- Joins a small servo motor to the shaft that it drives, end to end, inside a robot's wrist.
- Datum: the motor's mounting face.
- Motor shaft: 19 mm, up to 36 mm from the face, with a 6 mm key.
- Driven shaft: 19 mm, from 37 to 58 mm, with a 6 mm key 16 mm long. It has its own bearings, and must be free to slide a little.
- Room: 42 mm across, from 4 to 58 mm.
- Torque: 12 N m at peak, both ways, at up to 6,000 rpm.
- The motor must pull out backward with the joint still on its shaft.
- 100 a year.

Only 21 mm of driven shaft is free to grip, in a bore 42 mm wide. That rules out a jaw coupling with an elastic spider, so a plain keyed sleeve joins the two.

It is 52 mm long and covers 31 mm of the motor's shaft and 20 mm of the other. The bore is 19.04 mm: close enough to centre both shafts, loose enough for the driven one to slide. One keyway runs the whole length, so both keys line up and the sleeve slips on by hand.

At 12 N m the key carries 12 / 0.0095 = 1,260 N. On the short key's 10 mm straight part that is about 50 MPa, which is light for 42CrMo4. With 32 mm outside, 3.7 mm of wall remains over the keyway.

An M5 set screw, 15 mm from the motor's end and opposite the key, fixes the sleeve to the motor alone. It therefore comes out with the motor. The sleeve is turned from bar.

CAD program (build123d, mm):

```python
"""Coupling. z = 0 is its motor end, 5 mm from the motor's mounting face; z points to the driven shaft."""

import math
from collections import namedtuple
from build123d import *

RIGHT = (1, 0, 0)
CUT = Mode.SUBTRACT
PITCH = {3: 0.5, 4: 0.7, 5: 0.8, 6: 1, 8: 1.25, 10: 1.5, 12: 1.75, 14: 1.5, 16: 2, 18: 1.5, 20: 2.5, 24: 3, 25: 1.5, 36: 4}  # ISO 261; M14 and M18 are ISO 9974 ports, M25 is an EN 60423 entry
TAP_DRILL = {3: 2.5, 4: 3.3, 5: 4.2, 6: 5, 8: 6.8, 10: 8.5, 12: 10.2, 14: 12.5, 16: 14, 18: 16.5, 20: 17.5, 24: 21, 25: 23.5, 36: 32}
KEY = {12: (4, 4, 2.5, 1.8), 15: (5, 5, 3, 2.3), 19: (6, 6, 3.5, 2.8), 20: (6, 6, 3.5, 2.8), 25: (5, 5, 3, 2.3), 32: (10, 8, 5, 3.3), 40: (6, 6, 3.5, 2.8), 45: (14, 9, 5.5, 3.8)}  # DIN 6885 keys by shaft: width, height, depth in shaft and hub; the hollow 25 and 40 take smaller ones
Holes = namedtuple("Holes", "at way d depth kind through", defaults=("drilled", False))


def tapped(at, way, m, depth, through=False):
    return Holes(at, way, m, depth, "tapped", through)


def oblong(u0, u1, v0, v1, r=0):
    return [(u0, v0, r), (u1, v0, r), (u1, v1, r), (u0, v1, r)]


def sleeve(d, z0, z1, bore=0, edge=0):
    """The half section of a plain round piece, its edges broken."""
    r, b = d / 2, bore / 2
    outer = [(r - edge, z0), (r, z0 + edge), (r, z1 - edge), (r - edge, z1)] if edge else [(r, z0), (r, z1)]
    return outer + ([(b + edge, z1), (b, z1 - edge), (b, z0 + edge), (b + edge, z0)] if edge and bore else [(b, z1), (b, z0)])


COUPLING = (32, 52)
COUPLING_SECTION = sleeve(COUPLING[0], 0, COUPLING[1], 19.04, 1)  # the driven shaft floats in it on assembly paste
COUPLING_HOLES = tapped([(-COUPLING[0] / 2, 0, 15)], RIGHT, 5, 7, True)


def outline(points, plane=Plane.XY):
    """A sketch through corners (u, v) or (u, v, radius)."""
    with BuildSketch(plane) as sketch:
        with BuildLine():
            Polyline(*[p[:2] for p in points], close=True)
        make_face()
        for p in points:
            if len(p) > 2 and p[2]:
                fillet(sketch.vertices().sort_by_distance((p[0], p[1], 0))[0], p[2])
    return sketch.sketch


def prism(points, z0, z1, plane=Plane.XY, mode=Mode.ADD, taper=0):
    """Extrudes an outline from z0 to z1 along the plane's normal."""
    face, way = outline(points, plane.offset(z0)).face(), plane.z_dir * math.copysign(1, z1 - z0)
    extrude(face if face.normal_at().dot(way) > 0 else -face, amount=abs(z1 - z0), taper=taper, mode=mode)


def block(x0, x1, y0, y1, z0, z1, r=0, mode=Mode.ADD):
    prism(oblong(x0, x1, y0, y1, r), z0, z1, mode=mode)


def turned(profile, plane=Plane.XY, mode=Mode.ADD):
    """Revolves a half section (radius, z) about the plane's normal."""
    revolve(outline(profile, Plane(plane.origin, x_dir=plane.x_dir, z_dir=-plane.y_dir)), Axis(plane.origin, plane.z_dir), mode=mode)


def pilot_hole(h):
    """Diameter and full depth of the drill that a hole begins with."""
    if h.kind == "tapped":
        return TAP_DRILL[h.d], h.depth + (0 if h.through else 3 * PITCH[h.d])
    if h.kind == "reamed":
        return h.d - 0.2, h.depth + (0 if h.through else 1)
    return h.d, h.depth


def drill(*patterns):
    """Cuts hole patterns; blind holes end in the drill's point."""
    tools = []
    for h in patterns:
        d, deep = pilot_hole(h)
        point = [(d / 2, deep), (0, deep + 0.3 * d)]
        floor = [(h.d / 2, h.depth), (0, h.depth)] if h.through else point if h.kind == "drilled" else [(h.d / 2, h.depth), (d / 2, h.depth), *point]
        with BuildPart() as tool:
            turned([(0, 0), (h.d / 2, 0), *floor])
        tools += [Plane(p, z_dir=h.way).location * tool.part for p in h.at]
    add(tools, mode=CUT)


def keyway(d, z0, z1):
    """The keyway on the +x side of a hub's bore."""
    wide, _, _, deep = KEY[d]
    block(0, d / 2 + deep, -wide / 2, wide / 2, z0, z1, mode=CUT)


with BuildPart() as coupling:
    turned(COUPLING_SECTION)
    keyway(19, 0, COUPLING[1])
    drill(COUPLING_HOLES)

result = coupling.part
```
